Above the circuit boards of a robot joint, a plate must steady the rotating cable tube, grip its wires and cool the drive board. The datum is the top of four M2.5 standoffs on an 87 mm circle. From just below it the housing offers a 97 mm bore; the cap's lip comes down to 8.3 mm above. The tube's ball bearing, 27 mm across and 4 mm wide, has its underside 3.5 mm below the datum and must run true to the housing. Above it a cable grommet needs a 16 mm hole in a 3 mm wall. The board's top is 5 mm below the datum; 5 W comes up through a soft pad 28 × 13 × 2 mm, centred 21 mm from the axis between two standoffs. Farther out on that side, motor plugs need a bay 26 mm wide from 29 mm outward. Plugs fill the other three quarters. Volume: 1,500 yearly.

The plate has to be open for plugs and solid for heat, so I treat its quarters differently. Three are cut away between four 7 mm spokes that run to the standoffs. The fourth stays solid over the pad, except for the plug bay, and leads the heat past both sides of the bay to the housing.

6061 conducts well and expands with the aluminium housing. The plate is turned, drilled, and its windows milled. Its rim is Ø96.99, so the housing's bore centres the bearing directly. The spokes are 4.8 mm thick outside a Ø62 boss and 8.3 mm within it.

Under the solid quarter and the spokes' inner ends the boss comes down to 1.5 mm above the board, and it squeezes the 2 mm pad by a quarter. The bearing seat is Ø27.02, to be filled with retaining compound; a light press would loosen as the aluminium warms, by about 27 × 11e-6 × 50 = 0.015 mm at 50 K. Above the bearing, a 1.3 mm space lets the grommet's bead snap out behind its wall.

The model, in CadQuery:

```python
"""Large wire plate. z runs toward the cap; the standoffs' tops, the brief's datum, lie at z = 124.2, and the pad on the +y side."""

import math
import cadquery as cq

CLOSE = 0.01  # off the rim's diameter, which centres the bearing; plate and housing are gauged and matched to this play
RETAINED = 0.02  # added to the bearing seat's diameter, for retaining compound
BOARD_T = 1.6
CLEAR = {2.5: 2.9}
LENGTH = 154
SEAT_Z = 82
MOUTH_D = 97
GROMMET_D = 16
POST_PCD, POST = 87, 22
TAIL_BEARING = ("6704", 20, 27, 4)
PLATE_BOSS = 62
RIM_T = 5
MID_POST = 7
SHORT_POST = 5
BOARD_SCREW = 2.5
GROMMET_L = 3
GROMMET_BEAD = 1
SPOKE_W, SPOKE_FILLET, BOSS_GAP, PLUG_BAY = 7, 4.5, 1.5, (26, 29)  # the wire plate; width and inner edge of its bay for the motor's plugs
CHAMFER = 0.3

# Undersides of drive board and the wire plate's spokes
drive_board = SEAT_Z + RIM_T + POST + BOARD_T + MID_POST
under = drive_board + BOARD_T + SHORT_POST

# Underside and top of the cable tube's tail bearing; the wire plate's top
foot = drive_board + BOARD_T + BOSS_GAP
floor = foot + TAIL_BEARING[3]
top = floor + 0.3 + GROMMET_BEAD + GROMMET_L


def polar(r, angle):
    return r * math.cos(math.radians(angle)), r * math.sin(math.radians(angle))


def wire_plate_section():
    """The housing's mouth centres the ends of its spokes, and so the tail bearing in its hub."""
    seat = (TAIL_BEARING[2] + RETAINED) / 2
    pilot = (MOUTH_D - CLOSE) / 2
    shoulder = (TAIL_BEARING[2] - 1.4) / 2
    wall = top - GROMMET_L
    return [
        (seat, foot + CHAMFER),
        (seat + CHAMFER, foot),
        (PLATE_BOSS / 2, foot),
        (PLATE_BOSS / 2, under),
        (pilot - CHAMFER, under),
        (pilot, under + CHAMFER),
        (pilot, top),
        (GROMMET_D / 2, top),
        (GROMMET_D / 2, wall),
        (shoulder, wall),
        (shoulder, floor),
        (seat, floor),
    ]


def wire_plate_window():
    """Between two of its four spokes, on the +x side."""
    inner = TAIL_BEARING[2] / 2 + 2
    outer = MOUTH_D / 2 + 3 * SPOKE_FILLET
    a = 45 - math.degrees(math.asin(SPOKE_W / 2 / inner))
    b = 45 - math.degrees(math.asin(SPOKE_W / 2 / outer))
    return (
        cq.Workplane("XY")
        .moveTo(*polar(inner, -a))
        .lineTo(*polar(outer, -b))
        .threePointArc((outer, 0), polar(outer, b))
        .lineTo(*polar(inner, a))
        .threePointArc((inner, 0), polar(inner, -a))
        .close()
        .extrude(LENGTH)
        .edges("|Z")
        .fillet(SPOKE_FILLET)
    )


plate = (
    cq.Workplane("XZ")
    .polyline(wire_plate_section())
    .close()
    .revolve(360, (0, 0, 0), (0, 1, 0))
)

# One quarter is left standing, to take the bridge's heat to the housing.
window = wire_plate_window()
for angle in (0, 180, 270):
    plate = plate.cut(window.rotate((0, 0, 0), (0, 0, 1), angle))

plug_bay = (
    cq.Workplane("XY")
    .center(0, PLUG_BAY[1] + PLUG_BAY[0] / 2)
    .rect(PLUG_BAY[0], PLUG_BAY[0])
    .extrude(LENGTH)
    .edges("|Z")
    .fillet(SPOKE_FILLET)
)
plate = plate.cut(plug_bay)

screw_holes = (
    cq.Workplane("XY")
    .workplane(offset=under)
    .polarArray(POST_PCD / 2, 45, 360, 4)
    .circle(CLEAR[BOARD_SCREW] / 2)
    .extrude(top - under)
)
result = plate.cut(screw_holes)
```
